Our 32 kg vertical take-off aircraft stands on two leg pieces, front and rear, each with a left and a right foot. You have one of them to design, and both will be the same. Datum is the middle of its seat under the belly. The seat is a flat pad, 60 mm fore and aft and 112 across, with four M5 screws at 28 × 76 mm. Each foot is 275 mm out to the side. There the leg ends 258 mm below the seat in a glued shoe, which takes its last 60 mm at 8° from upright, spreading downward. The rear piece carries 64% of the weight. Touchdown is at up to 0.5 m/s on hard ground, and the leg must spring back. It lives outdoors in wet stubble. We build 300 a year.

A leg that gives keeps the landing load low, so I make the whole piece a spring from one flat bar, 50 × 5 mm, with no joints. It runs flat for 65 mm each side of the middle, turns 82° on a radius of 200 mm, and ends in 84 mm of straight leg for the shoe.

Bending from the pad's edge outward gives about 10 N/mm at each foot. At the rear, 20.6 kg arriving at 0.5 m/s presses both feet in by 29 mm, or 290 N each. With a lever of 219 mm to the pad's edge that is 64 N m: 306 MPa in the full bar, and at most 390 MPa across the two 5.5 mm holes. 7075-T6 yields at around 500 MPa and springs back. 6061-T6, at about 240, would stay bent.

The wide radius, 40 times the thickness, lets the hard bar be bent cold. It is then drilled and painted.

CAD program (CadQuery, mm):

```python
"""Landing arch."""

import math

import cadquery as cq

CLEAR = {2: 2.2, 3: 3.4, 4: 4.5, 5: 5.5, 6: 6.6, 10: 10.5}  # clearance holes
ARCH_W = 50
ARCH_T = 5
ARCH_FLAT = 65
ARCH_R = 200
ARCH_TURN = 82
ARCH_SHIN, ARCH_BOLTS = 84, (28, 76)

turn = math.radians(ARCH_TURN)


def leg_point(radius, down=0):
    """(y, z) at a radius from the bend's centre, this far down the leg from the knee."""
    return (
        ARCH_FLAT + radius * math.sin(turn) + down * math.cos(turn),
        -ARCH_T / 2 - ARCH_R + radius * math.cos(turn) - down * math.sin(turn),
    )


outer, inner = ARCH_R + ARCH_T / 2, ARCH_R - ARCH_T / 2
arch = (
    cq.Workplane("YZ")
    .lineTo(ARCH_FLAT, 0)
    .tangentArcPoint(leg_point(outer), relative=False)
    .lineTo(*leg_point(outer, ARCH_SHIN))
    .lineTo(*leg_point(inner, ARCH_SHIN))
    .lineTo(*leg_point(inner))
    .tangentArcPoint((ARCH_FLAT, -ARCH_T), relative=False)
    .lineTo(0, -ARCH_T)
    .close()
    .extrude(ARCH_W / 2, both=True)
    .mirror("XZ", union=True)
)
arch = (
    arch.faces(">Z")
    .workplane(origin=(0, 0, 0))
    .rarray(*ARCH_BOLTS, 2, 2)
    .hole(CLEAR[5])
)

result = arch
```
